- Bearing for one finger of a robot's gripper, two fingers, so two a year.
- The finger's root is a 4 mm steel plate with an 8 mm hole. It swings some 12 degrees on a fixed 6 mm steel pin.
- The pin crosses the middle of a tube, 35 mm inside diameter. Each root's inner face lies 0.1 mm from the tube's centre; the other finger mirrors it.
- The finger must not wander along the pin or wobble: its pad is 131 mm from the pin.
- Load on the pin: about 150 N.
- Dusty, with no regular greasing.

A 4 mm plate alone would wobble on its pin: with 0.1 mm of play the pad could move 0.1 / 4 x 131 = 3.3 mm. This spacer lengthens the bearing to 16.4 mm, which cuts that to 0.8 mm.

It is turned from brass, which runs on a steel pin with little grease, and reamed to 6.1 mm. One end is 8.03 mm across and pressed into the finger's hole. The rest is 10 mm, so a shoulder stops it against the plate.

The wide end reaches almost to the tube's wall and keeps the finger in the middle. A 10 mm face meets the round wall at its edge first, so the length and a 0.3 mm chamfer leave about 0.25 mm there. Spread over the whole length, the pressure on the pin would be 150 / (6 x 16.4) = 1.5 MPa. But the load comes in at the plate, at one end: if the 3.9 mm in the plate carry it all, it is 150 / (6 x 3.9) = 6.4 MPa, still low for brass that swings slowly.

The part in build123d (millimetres):

```python
"""Finger spacer. z = 0 is the inner face of the finger's root, 0.1 from the tube's centre; Z points to the tube's wall."""

from typing import NamedTuple
from build123d import *

class Turned(NamedTuple):
    """A round piece along Z from start: its steps outside and inside, each (diameter, the z at which it ends); 0 is solid."""

    start: float
    outside: list
    inside: list = []
    edge: float = 0.5  # lead-in chamfer on every outer corner

    @property
    def end(self):
        return self.outside[-1][1]


PRESS = 0.03  # interference of a bush or dowel
FINGER_PIN_D = 6
FINGER_HOLE_D = 8
ROOT_T = 4
FINGER_SPACER = Turned(0.1, [(FINGER_HOLE_D + PRESS, ROOT_T), (10, 16.5)], [(FINGER_PIN_D + 0.1, 16.5)], 0.3)  # pressed into the root as its bearing


def contour(steps, start, edge, way=1):
    """The corners (r, z) of a stepped outside (way 1) or bore (way -1), with each corner that stands out chamfered."""
    points = []
    for k, (d, end) in enumerate(steps):
        r, begin = d / 2, steps[k - 1][1] if k else start
        rises = [way * (r - steps[j][0] / 2) if 0 <= j < len(steps) else r for j in (k - 1, k + 1)]
        first, last = (min(edge, rise / 2) if d and rise > 0.3 else 0 for rise in rises)
        points += [(r - way * first, begin), (r, begin + first)] if first else [(r, begin)]
        points += [(r, end - last), (r - way * last, end)] if last else [(r, end)]
    return points


def inside_contour(piece):
    """The bore's corners; a blind bore ends in the drill's point."""
    points = contour(piece.inside, piece.start, min(piece.edge, 0.5), -1) if piece.inside else [(0, piece.start)]
    if piece.inside and piece.inside[-1][1] < piece.end:
        d, end = piece.inside[-1]
        points[-2:] = [(d / 2, end), (0, end + 0.3 * d)]
    return points if points[-1][1] == piece.end else [*points, (0, piece.end)]


def half_section(piece):
    bore = inside_contour(piece)
    while len(bore) > 2 and bore[0][0] == bore[1][0] == 0 and bore[2][0] == 0:
        del bore[1]
    with BuildSketch(Plane.XZ) as section:
        Polygon(*contour(piece.outside, piece.start, piece.edge), *bore[::-1], align=None)
    return section.sketch


piece = FINGER_SPACER

with BuildPart() as part:
    revolve(half_section(piece), Axis.Z)

result = part.part
```
